At each end of a curved monitor, the cut ends of the glass and of its steel backplate lie open. This part closes one end.

Heights run from the screen's middle, depths back from the front of the glass, lengths inward from the finished end.

- The backplate ends 2.1 mm inward and the glass 3.1 mm.
- The backplate is 404 mm high. Its raised rims and beads reach a depth of 7.0 mm, and nothing may stand out behind them.
- The rims' rear outer corners have a radius of 3.6 mm, which the end should continue.
- The backplate's rear face is flat, at a depth of 4.0 mm, from 86 to 171 mm above and below the middle.
- The front of the glass stays uncovered.
- It must stay on, without cracking, between 5 and 40 °C.
- 100,000 are needed a year.

The trim has to cover the full 404 x 7 mm end, yet can only hold on to two flat areas behind it. A PC-ABS moulding does both: a 2 mm end wall, 0.1 mm clear of the steel, with two lips that reach 8 mm in behind the plate.

Each lip is 79 mm high and fits between the plate's bends. It is 1.6 mm thick and lies at depths of 4.4 to 6.0 mm, so it stays 1 mm below the beads and leaves 0.4 mm at its root, and about 0.5 mm further in, for double-sided foam tape.

Tape suits this joint because plastic grows more than steel. Over 20 K, a point 167 mm from the middle moves 167 x 20 x 0.000065 = 0.2 mm. Foam takes that as a shear of about half its thickness, where a hard glue would be strained.

The rear corners are rounded to 3.6 mm to carry on the plate's rim. The mould opens along the lips, which taper by 0.6°, so it needs no slide.

The model, in CadQuery:

```python
"""Short trim."""

import cadquery as cq

SIDES = (-1, 1)
WALL = 2
HEAD_H = 404
PANEL_T = 1.8
TAPE_T = 1
BACK_T = 1.2
WING_T = 7
BACK_FRONT = PANEL_T + TAPE_T
BACK_REAR = BACK_FRONT + BACK_T
BEADS, RIM_Z, RAMP, PRESS_R = ((10, 38), (58, 85)), 172, 4, 2.4  # pressed into the backplate above and below its middle
TRIM_SIDE, TRIM_LIP = 2, 8
LIP_Z, LIP_H, LIP_T = (BEADS[1][1] + RIM_Z) / 2, RIM_Z - BEADS[1][1] - 2 * RAMP, 1.6

cap = (
    cq.Workplane("ZY")
    .center(0, WING_T / 2)
    .rect(HEAD_H, WING_T)
    .extrude(TRIM_SIDE)
    .edges("|X and >Y")
    .fillet(PRESS_R + BACK_T)
)

# two lips, taped to the back of the backplate
lips = (
    cq.Workplane("ZY", origin=(-TRIM_SIDE, 0, 0))
    .pushPoints([(k * LIP_Z, BACK_REAR + WALL - LIP_T / 2) for k in SIDES])
    .rect(LIP_H, LIP_T)
    .extrude(TRIM_LIP, taper=0.6)
)

result = cap.union(lips)
```
